The rear of a small geared motor needs a cover that closes it, leads its cable out and helps to hang it from a perforated plate. Measure x from the wheel's axis toward the cable, y across, z along the wheel's axis, from the middle of the case.

The case's head is 23.8 mm square and ends at x 20. From there a tongue, 20.6 mm square, runs to x 52, with a collar 21.2 mm square on its first 3 mm. The case is split at z 0, and the cover must squeeze its halves shut there: each z face of the collar has two crush ribs, 0.13 mm high, at y ±9. The tongue's end has two 1.8 mm pilot holes at z ±8, and is cut back to x 51 within z ±3.8.

A ribbon, 7.5 mm wide in y and 1.2 mm thick, leaves along x. A crimped band on it measures 8.3 x 2 mm and is 2 mm long. Pulling the ribbon must not load its solder joints.

Pins of 4.8 mm must snap in at x 56, z ±8 from both sides (joint planes y ±12), and at y ±8, z 0 from the end (joint plane x 60). Each lets go at 25 N. We build 400,000 a year, for dry rooms.

I make it a square tube with a thick end, moulded in ABS. The tube continues the head's 23.8 mm faces from x 20 to 59.9 with 1.2 mm walls. A core draws out of its mouth, and four slides form the outer faces with their pin holes.

The bore is 21.4 mm at the mouth, 0.1 mm clear of the collar on each side. The crush ribs stand 0.03 mm higher than this gap, so the bore presses on them and squeezes the halves together. The end block begins at x 52, where the tongue stops; only the floors of the two end holes reach on to x 51.1.

The ribbon's slot is 7.7 x 1.4 mm, too small for the band. The band wedges in a pocket in front of it, and a pull bears on 1.2 mm of plastic there instead of on the solder.

Two screws go in from the end. Their heads sink into 4.7 mm wells and bear on 2 mm of material before the pilots.

Six pin holes sit in the end block, four at the sides and two in the end. A slot behind each gives the pin's lip an edge to catch on.

The part in CadQuery (millimetres):

```python
"""Motor sleeve."""

import math
import cadquery as cq

SIDES = -1, 1
PITCH = 8
CELL = PITCH / 2
PLAY = 0.1  # every face stands this far inside its cell
HALF = CELL - PLAY
HOLE_D = 4.9
RECESS_D = 6.2
LAND = 3.1  # from the middle of a hole to the floor of its recess
LIP_SLOT, LIP_ROOM = 1, 5.5  # room for a pin's lip behind a blind hole: along the hole and across it
DRAFT = 0.6
LEAN = math.tan(math.radians(DRAFT))
LEAD_IN = 0.3
WALL = 1.2
MOTOR_HALF = PITCH + HALF
MOTOR_SEAM, MOTOR_END = 20, 60
MOTOR_HOLES_X = MOTOR_END - CELL
TONGUE_END = 52
END_FLOOR_X, END_SLOT_X = 51.1, 52.45  # the floors that close the sleeve's two end holes, and the slots before them
LEAD_ROOM = (4.4, 4.2)
CLEAR_D = 2.5
WELL_D = 4.7
MOTOR_SCREW_X = TONGUE_END + 2
COLUMN_HALF = 3.6
CORE_D, CORE_PITCH, CORES = 1.2, 1.25, 6  # the ribbon, 7.5 x 1.2: six round cores side by side
RIBBON_HALF = CORES * CORE_PITCH / 2, CORE_D / 2
BAND_T, BAND_L = 0.4, 2  # crimped on each ribbon behind its slot, it takes a pull off the solder


def about(half, middle=0):
    return middle - half, middle + half


def block(x, y, z):
    """A box between two values on each axis."""
    sides = [abs(b - a) for a, b in (x, y, z)]
    return cq.Workplane().box(*sides).translate(tuple((a + b) / 2 for a, b in (x, y, z)))


def across(x):
    """A workplane across the sleeve at x, facing its end."""
    return cq.Workplane("YZ", origin=(x, 0, 0))


def blind_pin_hole(at, way):
    """A Technic pin hole cored from one side; it opens into a slot or room, where the pin's lip catches."""
    r = HOLE_D / 2
    depth = LAND + PLAY
    hole = (
        cq.Workplane("XZ")
        .polyline([
            (0, -depth),
            (r - LEAN * depth, -depth),
            (r + LEAN * LAND, LAND),
            (RECESS_D / 2, LAND),
            (RECESS_D / 2 + LEAN, CELL),
            (0, CELL),
        ])
        .close()
        .revolve(360, (0, 0, 0), (0, 1, 0))
    )
    return cq.Workplane(obj=hole.val().moved(cq.Plane(origin=at, normal=way).location))


def end_slot(s):
    """Room for the lip of the pin in one of the sleeve's end holes, cored from the side."""
    side = cq.Plane(origin=(END_SLOT_X, s * MOTOR_HALF, 0), xDir=(1, 0, 0), normal=(0, -s, 0))
    return (
        cq.Workplane(side)
        .rect(LIP_SLOT, LIP_ROOM + 2 * PLAY)
        .extrude(MOTOR_HALF - (PITCH - LIP_ROOM / 2), taper=DRAFT)
    )


def lip_slots(s):
    """The slots behind the side holes, cored from above or below."""
    x0, x1 = MOTOR_HOLES_X - LAND, MOTOR_END + 1
    z0 = MOTOR_HALF + PLAY
    face = cq.Plane(origin=((x0 + x1) / 2, 0, s * z0), xDir=(1, 0, 0), normal=(0, 0, -s))
    return (
        cq.Workplane(face)
        .pushPoints([(0, t * (PITCH - LAND - LIP_SLOT / 2)) for t in SIDES])
        .rect(x1 - x0, LIP_SLOT + PLAY)
        .extrude(z0 - (PITCH - LAND), taper=DRAFT)
    )


x = MOTOR_HOLES_X
seat = MOTOR_END - PLAY - WALL
inside = 2 * (MOTOR_HALF - WALL)

sleeve = (
    block((MOTOR_SEAM, MOTOR_END - PLAY), about(MOTOR_HALF), about(MOTOR_HALF))
    .edges(">X and |Y")
    .fillet(HALF - 2 * LEAD_IN)
)
sleeve = sleeve.cut(across(MOTOR_SEAM).rect(inside, inside).extrude(TONGUE_END - MOTOR_SEAM, taper=DRAFT))
sleeve = sleeve.cut(
    across(TONGUE_END)
    .rect(*[2 * half for half in LEAD_ROOM])
    .extrude(seat - BAND_L - TONGUE_END, taper=DRAFT)
)
# the band wedges in this pocket
sleeve = sleeve.cut(
    across(seat - BAND_L)
    .slot2D(*[2 * (half + BAND_T) for half in RIBBON_HALF])
    .extrude(BAND_L, taper=DRAFT)
)
sleeve = sleeve.cut(block((x, MOTOR_END), *[about(half + PLAY) for half in RIBBON_HALF]))  # the lead's slot

for s in SIDES:
    sleeve = sleeve.cut(blind_pin_hole((x, s * PITCH, 0), (1, 0, 0)))

for s in SIDES:
    # each end hole has a floor, and a slot for its pin's lip that is cored from the side
    sleeve = sleeve.union(
        block((END_FLOOR_X, TONGUE_END), (s * LEAD_ROOM[0], s * (MOTOR_HALF - WALL)), about(COLUMN_HALF))
    )
    sleeve = sleeve.cut(end_slot(s))
    sleeve = sleeve.cut(lip_slots(s))
    well = cq.Plane(origin=(MOTOR_END, 0, s * PITCH), xDir=(0, 1, 0), normal=(-1, 0, 0))
    sleeve = sleeve.cut(cq.Workplane(well).circle(WELL_D / 2).extrude(MOTOR_END - MOTOR_SCREW_X, taper=DRAFT))
    sleeve = sleeve.cut(
        across(TONGUE_END).center(0, s * PITCH).circle(CLEAR_D / 2).extrude(MOTOR_SCREW_X - TONGUE_END)
    )

for level in SIDES:
    for s in SIDES:
        sleeve = sleeve.cut(blind_pin_hole((x, s * PITCH, level * PITCH), (0, s, 0)))

result = sleeve
```
